Between a motor and the cleaning roller of a robot vacuum, this case holds three gear stages and fixes the motor to the roller's housing. Taking the motor's axis as origin and its face as z 0, the motor is 27.7 across with a 10 mm boss and M2.5 threads at y ±8; its pinion's tips sweep a radius of 5.5 from z 2.4 up. Gear pins of 2 mm stand at x 13.3 and 26.6, a drive gear of 17.5 mm pitch diameter turns on a 7 mm journal at x 39.9 from z -2.6 to 2.4, and the gears reach z 13.7 under a cover, whose motor end is held by a short ST2.2 screw at x -11.5, y 0. Long ST2.2 screws pass through at x 17.9, y ±13.6 into the housing, whose wall has a 10.6 mm slot round the journal; the roller takes up to 0.12 N m and usually runs at 1,200 rpm amid dust and hair, and 50,000 cases are needed yearly.

The last gear pushes sideways with about 0.12 / 0.00875 = 14 N, which case and cover share, and the centres must not wander, so the case is PA6 with 30% glass. It is injection moulded as a tray with a 2 mm floor and 1.7 mm walls, 14.1 mm high, just above the gears.

The motor's screws sit close to the pinion: a raised M2.5 head, 5 mm across, would come within 0.1 mm of its tips. I countersink them, so the heads lie below the floor.

The drive journal needs more length than the floor gives. A neck of 10.4 mm reaches 2.4 mm out through the housing's slot, which makes the bearing 4.4 mm long and locates the case on the housing. Its bore is 7.25 mm.

The pins stand in blind seats of 2.04 mm. Two ears take the long screws, so they clamp cover and case to the housing together.

The part in CadQuery (millimetres):

```python
"""Roller gear case."""

import cadquery as cq

SIDES = (1, -1)  # toward +y and -y
DRAFT, LEAD_IN = 0.75, 0.3
SMALL_PILOT, SMALL_CLEAR, SMALL_BOSS = 1.75, 2.4, 5.2  # for ISO 7049 ST2.2 screws
MOTOR_SUNK_HEAD = 4.7
PIN_SEAT = 2.04
PIN_FROM = 1
ROLLER_STAGES = ((0.7, 13, 25),) * 3
ROLLER_SHAFTS = [sum(m * (a + b) / 2 for m, a, b in ROLLER_STAGES[:k]) for k in range(4)]
ROLLER_PLANES = ((2.4, 5.9), (6.3, 9.8), (10.2, 13.7))
TRAIN = ROLLER_SHAFTS[-1]
GEARBOX_H = 14.1
ROLLER_MOTOR_HOLES = 16
GEARBOX_SCREWS, GEARBOX_NOSE_SCREW = [(TRAIN - 22, 13.6), (TRAIN - 22, -13.6)], (-11.5, 0)
DRIVE_JOURNAL = 7


def discs(d, spots, start, end, draft=0):
    """Round pads or bores; with draft they narrow from start to end."""
    sketch = cq.Workplane("XY", origin=(0, 0, start)).pushPoints(spots).circle(d / 2)
    return sketch.extrude(end - start, taper=draft) if draft else sketch.extrude(end - start)


def lead_in(d, spots, mouth):
    """Chamfers the mouths of upright bores."""
    return discs(d + 2 * LEAD_IN, spots, mouth, mouth - LEAD_IN - 0.1, 45)


def countersink(head, spots, face):
    """Takes a 90 degree head 0.1 below the face."""
    return discs(head + 0.2, spots, face, face - head / 3, 45)


def gearbox_outline(start, end, inset=0):
    width = 24.4 - 2 * inset
    return (
        cq.Workplane("XY", origin=(0, 0, start))
        .moveTo((TRAIN + 2) / 2, 0)
        .slot2D(TRAIN - 2 + width, width)
        .extrude(end - start, taper=DRAFT)
        .union(discs(29 - 2 * inset, [(0, 0)], start, end, DRAFT))
    )


floor, screws = 2, [(0, s * ROLLER_MOTOR_HOLES / 2) for s in SIDES]
pins = [(x, 0) for x in ROLLER_SHAFTS[1:3]]

case = (
    gearbox_outline(0, GEARBOX_H)
    .union(discs(SMALL_BOSS + 1.4, GEARBOX_SCREWS, 0, GEARBOX_H, DRAFT))
    .cut(gearbox_outline(GEARBOX_H, floor, 1.7))
    .union(discs(SMALL_BOSS, [GEARBOX_NOSE_SCREW], floor, GEARBOX_H, DRAFT))
    .union(discs(10.4, [(TRAIN, 0)], 0, -2.4))
)
for pin, (low, _) in zip(pins, ROLLER_PLANES):
    case = case.union(discs(4.4, [pin], floor, low - 0.2, DRAFT))

case = (
    case.cut(discs(10.1, [(0, 0)], 0, floor))  # size 385 motor face
    .cut(discs(2.7, screws, 0, floor))
    .cut(countersink(MOTOR_SUNK_HEAD, screws, floor))  # the heads lie below the pinion
    .cut(discs(PIN_SEAT, pins, PIN_FROM, GEARBOX_H))
    .cut(discs(DRIVE_JOURNAL + 0.25, [(TRAIN, 0)], -3, GEARBOX_H))
    .cut(lead_in(DRIVE_JOURNAL + 0.25, [(TRAIN, 0)], floor))
)
for pin, (low, _) in zip(pins, ROLLER_PLANES):
    case = case.cut(lead_in(PIN_SEAT, [pin], low - 0.2))

# Cored holes for tapping screws.
case = case.cut(discs(SMALL_CLEAR + 0.35, GEARBOX_SCREWS, GEARBOX_H, 0, DRAFT)).cut(
    discs(SMALL_PILOT + 0.1, [GEARBOX_NOSE_SCREW], GEARBOX_H, floor, DRAFT)
)

result = case
```
